- Shields cable looms on a satellite's aft panel from knocks while people work round it. It comes off before launch and must leave no holes.
- Datum: a point on the panel, z away from the panel, x away from the looms.
- A 40 mm loom enters the panel at x = −70, y = 115.
- A 6 mm tube enters at x = −15, y = 115, and stands up to z = 190 before it turns away.
- A 32 mm loom runs past at x = −110, z = 45.
- The looms must stay visible for inspection.
- Knocks of up to 20 N; clean indoor air.
- One a year.

The looms need cover from the side and from above, with one foot on the panel and nothing through it. A C-shaped bracket can do that: a 40 mm foot for tape, a leg 165 mm wide, and a plate over the looms. Foot and plate point the same way, so nothing sticks out toward people.

The plate is a half disc of 160 mm radius, 280 mm above the panel, which clears the tube's bend by over 80 mm. It covers the tube, the 40 mm loom where it enters the panel, and a stretch of the passing one. A radius of 125 mm about the datum would miss the far side of the 40 mm loom, which lies 155 mm out. The plate's centre lies 35 mm toward the looms, at y = 35, as a plate of 160 mm about the datum could touch the creased film bag that is taped on beside the guard. From the side, a leg 50 mm wide would end at y = 25 and leave the tube and the 40 mm loom open at y = 115, so the leg runs from y = −25 to 140. The foot runs from y = −25 to 100, 12 mm short of the tube; beyond it the leg starts 12 mm above the panel, clear of the bend. Four windows of 58 × 45 mm let an inspector see the looms.

A 20 N knock across the top bends the leg at its foot with 20 × 280 = 5,600 N mm. In a section of 125 × 3 mm that is 30 MPa, well within 5052-H32. The sheet is laser-cut with its windows and bent twice at 4.5 mm inside radius. The tape is the weakest link, which suits a cover that has to come off, but it must outlast the knock. The bend leaves 32.5 mm of the foot's 40 mm flat on the tape. Under a foot 50 mm wide, the knock would pull at the tape's edge with 5,600 ÷ (50 × 32.5² ÷ 6) = 0.64 MPa, past the 0.6 MPa or so at which double-sided foam tape lets go. The foot's 125 mm bring that down to 0.25 MPa.

The part in CadQuery (millimetres):

```python
"""Loom guard."""

import cadquery as cq

LOOM_GUARD_R = 160
LOOM_GUARD_MID = 35  # the plate's centre, toward the looms
LOOM_GUARD_H = 280
LOOM_GUARD_LEG = -25, 140  # its two edges, along y
LOOM_GUARD_FOOT_END = 100  # short of the tube
LOOM_GUARD_T = 3

t, r, reach = LOOM_GUARD_T, LOOM_GUARD_R, 4 * LOOM_GUARD_T
start, end = LOOM_GUARD_LEG

# foot, leg and top flange, bent from one sheet
piece = (
    cq.Workplane("XZ", origin=(0, (start + end) / 2, 0))
    .polyline([
        (-40, 0),
        (0, 0),
        (0, LOOM_GUARD_H),
        (-2 * reach, LOOM_GUARD_H),
        (-2 * reach, LOOM_GUARD_H - t),
        (-t, LOOM_GUARD_H - t),
        (-t, t),
        (-40, t),
    ])
    .close()
    .extrude((end - start) / 2, both=True)
)
piece = piece.edges("|Y").edges(">>X[-2]").fillet(1.5 * t)
piece = piece.edges("|Y").edges(">X").fillet(2.5 * t)

# no foot or bend beside the tube
piece = piece.cut(
    cq.Workplane("XY", origin=(0, LOOM_GUARD_FOOT_END, 0))
    .box(2 * r, r, 2 * reach, centered=(True, False, True))
)

# plate: a disc cut off short of the leg, with four windows
top = cq.Workplane("XY", origin=(0, LOOM_GUARD_MID, LOOM_GUARD_H - t))
half_chord = (r**2 - reach**2) ** 0.5
plate = (
    top.moveTo(-reach, half_chord)
    .threePointArc((-r, 0), (-reach, -half_chord))
    .close()
    .extrude(t)
)
windows = (
    top.polarArray(0.7 * r, 126, 108, 4)
    .rect(0.36 * r, 0.28 * r)
    .extrude(t)
    .edges("|Z")
    .fillet(10)
)

result = piece.union(plate.cut(windows))
```
